A shaft runs in two bearing blocks on two rails of equal height. Under one block lies a 6 mm foot plate. The other block needs a packing piece to bring the shaft level.

- Below: the flat top of a 25 mm wide square tube with 2 mm walls.
- Above: the block's flat base, 56 mm along the rail and 24 mm across it, centred on the rail.
- Two M6 screws come up through the rail into the block, 19 mm to each side of the shaft's axis, on the rail's centre line.
- The block presses down with up to 0.7 kN.
- Small errors of angle do not matter, as the bearings align themselves.
- One piece a year, for dry indoor use.

The height is given by the other side: 6 mm. Cut from 6 mm sheet, the piece matches the foot plate without any machining of its faces. The load is light. 700 N on the block's base is about 0.5 MPa, so 5052-H32 aluminium is ample, and a laser cuts outline and holes in one go.

It is 25 mm wide, the full width of the rail. The load then reaches the tube's two side walls instead of bending its 2 mm top. It is 80 mm long, 12 mm more than the block at each end, with 3 mm corner radii.

The two holes are 6.6 mm wide and 38 mm apart. Their play lets the block be shifted a little before the screws are tightened.

The part in build123d (millimetres):

```python
"""Bearing shim."""

from build123d import *

TUBE = 25
HALF = TUBE / 2
FOOT = 6
BLOCK_BOLT = 19
CUT = Mode.SUBTRACT
CLEAR = {3: 3.4, 4: 4.5, 5: 5.5, 6: 6.6}


def panel(x0, x1, y0, y1, radius=3, mode=Mode.ADD):
    with Locations(((x0 + x1) / 2, (y0 + y1) / 2)):
        RectangleRounded(x1 - x0, y1 - y0, radius, mode=mode)


def holes(points, d):
    with Locations(*points):
        Circle(d / 2, mode=CUT)


with BuildPart() as part:
    with BuildSketch():
        panel(-40, 40, -HALF, HALF)
        holes([(-BLOCK_BOLT, 0), (BLOCK_BOLT, 0)], CLEAR[6])
    extrude(amount=FOOT)

result = part.part
```
